In a micro servo, the last intermediate gear drives the output wheel and bears the highest tooth load of the train.

Datum: its underside, resting on the gear below; z up, mm.

- Free on a fixed, hardened pin, Ø1.2, held at both ends.
- Driven three times slower by a 12-tooth pinion: module 0.25, shift +0.45, centre distance 6.0, z −0.25 to 1.35.
- Drives the output wheel: 37 teeth, module 0.25, shift −0.45, addendum 1.15 modules, centre distance 6.0, z 1.45 to 3.75. That mesh carries 60 N at stall.
- All teeth 20° pressure angle.
- The case's ceiling is at z 5.7 and must keep the gear from climbing. Above z 2.85 the room round the pin is Ø4.3.
- Turns both ways, up to 330 rpm; greased; −20 to +60 °C.
- Yearly need: 100,000.

Sixty newtons on module 0.25 decides the material: 60 / (2.3 × 0.25 × 0.3) = 350 MPa, repeated both ways. That calls for 42CrMo4, hardened and tempered to 48 HRC.

The centre distance of 6.0 mm against 37 teeth leaves 11 for the pinion. Its shift of +0.45 gives 0.52 mm of steel over the bore. The wheel has 36 teeth and is 1.2 mm thick, which stops it 0.25 mm below the output wheel.

The pinion's teeth end at 4.0 mm, just past the wheel that they drive. Above them a plain 2.3 mm collar goes on to 5.55 mm and leaves 0.15 mm of end play under the ceiling. The collar also makes the bore 5.55 mm long, so its 0.03 mm of play allows very little tilt under the one-sided load.

Wheel, pinion and collar are one metal injection moulding, because a hob could not cut a pinion that runs down onto its wheel. The bore is broached to size before hardening.

The model, in FreeCAD:

```python
"""Gear 3."""

import math
import FreeCAD as App
import Part
from FreeCAD import Vector

# module, pinion, wheel, shift, backlash
STAGES = [(0.2, 9, 45, 0.38, 0.04), (0.2, 12, 48, 0.4, 0.04), (0.25, 12, 36, 0.45, 0.03), (0.25, 11, 37, 0.45, 0.03)]
PRESSURE_ANGLE, ADDENDUM, DEDENDUM, LONGER, ROOT_ROUND = 20.0, 1.0, 1.25, 0.15, 0.2  # the last four in modules
THRUST_H, THRUST_D, GEAR_GAP = 0.2, 2.3, 0.25
WHEEL_T = [0.6, 0.7, 1.2]
WHEEL_Z = [THRUST_H + sum(WHEEL_T[:k]) + k * GEAR_GAP for k in range(3)]
OUTPUT_Z, OUTPUT_T = WHEEL_Z[2] + WHEEL_T[2] + GEAR_GAP, 2.3
CEILING_Z, END_PLAY, IDLE_PLAY = 7.7, 0.15, 0.1  # the idle play is the end play of the gear that drives this one
GEAR_L = [WHEEL_Z[2] - WHEEL_Z[0], OUTPUT_Z - IDLE_PLAY - WHEEL_Z[1], CEILING_Z - END_PLAY - WHEEL_Z[2]]
RUN_PLAY = 0.03
BORE_CHAMFER = 0.2
PIN_D = 1.2
STOP_Z = OUTPUT_Z + OUTPUT_T + GEAR_GAP


def polar(radius, angle):
    return Vector(radius * math.cos(angle), radius * math.sin(angle), 0)


def gear_outline(module, teeth, shift, addendum=ADDENDUM, dedendum=DEDENDUM, backlash=0.0):
    """Involute spur teeth with round roots, with one tooth on +x."""
    alpha, pitch_r = math.radians(PRESSURE_ANGLE), module * teeth / 2
    base_r, tip_r, root_r = pitch_r * math.cos(alpha), pitch_r + (shift + addendum) * module, pitch_r + (shift - dedendum) * module
    foot_r = root_r + ROOT_ROUND * module
    if abs(base_r - foot_r) < module / 20:
        foot_r = base_r
    thickness = module * (math.pi / 2 + 2 * shift * math.tan(alpha)) - backlash

    def half_angle(r):
        roll = math.acos(min(base_r / r, 1))
        return thickness / (2 * pitch_r) + math.tan(alpha) - alpha - math.tan(roll) + roll

    start_r = max(foot_r, base_r)
    radii = [start_r + (tip_r - start_r) * f for f in (0, 0.1, 0.3, 0.6, 1)]
    step = 2 * math.pi / teeth

    def flank(middle, side):
        edges = []
        if start_r > foot_r:
            foot, start = [polar(r, middle + side * half_angle(r)) for r in (foot_r, start_r)]
            edges.append(Part.LineSegment(foot, start).toShape())
        curve = Part.BSplineCurve()
        curve.interpolate([polar(r, middle + side * half_angle(r)) for r in radii])
        edges.append(curve.toShape())
        return edges

    edges = []
    for middle in (k * step for k in range(teeth)):
        edges += flank(middle, -1)
        edges.append(Part.Arc(*[polar(tip_r, middle + side * half_angle(tip_r)) for side in (-1, 0, 1)]).toShape())
        edges += reversed(flank(middle, 1))
        edges.append(Part.Arc(polar(foot_r, middle + half_angle(foot_r)), polar(root_r, middle + step / 2), polar(foot_r, middle + step - half_angle(foot_r))).toShape())
    return Part.Face(Part.Wire(edges))


def pinion_outline(stage):
    module, pinion, wheel, shift, backlash = stage
    return gear_outline(module, pinion, shift, dedendum=DEDENDUM + LONGER)


def wheel_outline(stage):
    module, pinion, wheel, shift, backlash = stage
    return gear_outline(module, wheel, -shift, addendum=ADDENDUM + LONGER, backlash=backlash)


k = 2
shaft_d = PIN_D

driven, driving = STAGES[k], STAGES[k + 1]
teeth_l = min(GEAR_L[k], STOP_Z - WHEEL_Z[k])

gear = wheel_outline(driven).extrude(Vector(0, 0, WHEEL_T[k]))
pinion = pinion_outline(driving).extrude(Vector(0, 0, teeth_l))
pinion.rotate(Vector(0, 0, 0), Vector(0, 0, 1), 180 + 180 / driving[1])
gear = gear.fuse(pinion).removeSplitter()
if GEAR_L[k] > teeth_l:
    gear = gear.fuse(Part.makeCylinder(THRUST_D / 2, GEAR_L[k])).removeSplitter()

bore_r = (shaft_d + RUN_PLAY) / 2
gear = gear.cut(Part.makeCylinder(bore_r, GEAR_L[k]))
gear = gear.cut(Part.makeCone(bore_r + BORE_CHAMFER, bore_r, BORE_CHAMFER))

result = gear
Part.show(result)
```
